Needed: the platform under an action camera in a drone's gimbal, 120 a year, held at one end only.

Datum: the camera's inner end, x positive toward the upright that carries the platform. The camera's underside is 60 x 24 mm, from x = -60 to 0; with its strap it weighs 70 g. A 20 mm wide strap goes round camera and platform at x = -15. The upright's seat is at x = 23.5. It is 24 mm wide, locates the platform's top edge, and has two M2 clearance holes 14 mm apart, 2 mm below that edge. A 14 x 16 mm motion sensor is taped underneath at x = 14.

The platform hangs 20 mm below the pitch axis, so its mass unbalances the motor. Allow for 3 g. It must not flex enough to blur the picture.

At 3 g the camera pulls with 2.1 N, so stiffness and mass decide this part, not strength. It is milled from aluminium 6061-T6.

A thickness of 4 mm puts the upright's screws in the middle of the end face, with 1 mm of metal above and below each M2 thread. The threads are 6 mm deep.

The plate is 24 mm wide, like the camera, and 64.5 mm long. It ends at x = -41: that supports the camera well past the strap, and the last 19 mm of the camera can overhang.

A slot of 46 x 10 mm takes out 4.7 g. The two 7 mm rails beside it offer 37 mm³; at the slot's inner end 2.1 x 42 = 88 N mm gives 2.4 MPa. With the rails' 75 mm⁴ taken over all 53.5 mm from the upright to the camera's middle, 3 g tilts the camera by 2.1 x 53.5² / (2 x 69 000 x 75) = 0.0006 rad. The lens looks across the platform, so this turns the picture by 0.6 pixel at the side of a frame 1920 pixels wide, too little to blur it. The slot stops 11.5 mm short of the upright, which leaves solid metal for the threads. The free corners are rounded to 2 mm.

The part in FreeCAD (millimetres):

```python
"""Tray."""

import FreeCAD as App
import Part
from FreeCAD import Vector

PITCH_FACE_X = 25.5
GROOVE = 1
UPRIGHT_T = 3
TRAY_FROM = -41
TRAY_W = 24
TRAY_T = 4
TRAY_SLOT = (46, 10)
TRAY_SLOT_X = -11
TRAY_SCREW_PITCH = 14
TRAY_TO = PITCH_FACE_X - UPRIGHT_T + GROOVE
END_TAP, END_DRILL = 6, 7.5  # depths of the threads in the tray's end and of their drilled holes
MILL_R = 2  # radius of the free corners


def slot_face(length, width, x):
    r = width / 2
    x1, x2 = x - length / 2 + r, x + length / 2 - r
    return Part.Face(Part.Wire([
        Part.LineSegment(Vector(x1, -r, 0), Vector(x2, -r, 0)).toShape(),
        Part.Arc(Vector(x2, -r, 0), Vector(x2 + r, 0, 0), Vector(x2, r, 0)).toShape(),
        Part.LineSegment(Vector(x2, r, 0), Vector(x1, r, 0)).toShape(),
        Part.Arc(Vector(x1, r, 0), Vector(x1 - r, 0, 0), Vector(x1, -r, 0)).toShape(),
    ]))


tray = Part.makeBox(TRAY_TO - TRAY_FROM, TRAY_W, TRAY_T, Vector(TRAY_FROM, -TRAY_W / 2, 0))
corners = [
    e for e in tray.Edges
    if abs(e.CenterOfMass.x - TRAY_FROM) < 1e-6 and abs(e.CenterOfMass.z - TRAY_T / 2) < 1e-6
]
tray = tray.makeFillet(MILL_R, corners)
tray = tray.cut(slot_face(*TRAY_SLOT, TRAY_SLOT_X).extrude(Vector(0, 0, TRAY_T)))

for y in (-1, 1):
    end = Vector(TRAY_TO, y * TRAY_SCREW_PITCH / 2, TRAY_T / 2)
    tray = tray.cut(Part.makeCylinder(2 / 2, END_TAP, end, Vector(-1, 0, 0)))  # M2
    tray = tray.cut(Part.makeCylinder(1.6 / 2, END_DRILL, end, Vector(-1, 0, 0)))

result = tray
Part.show(result)
```
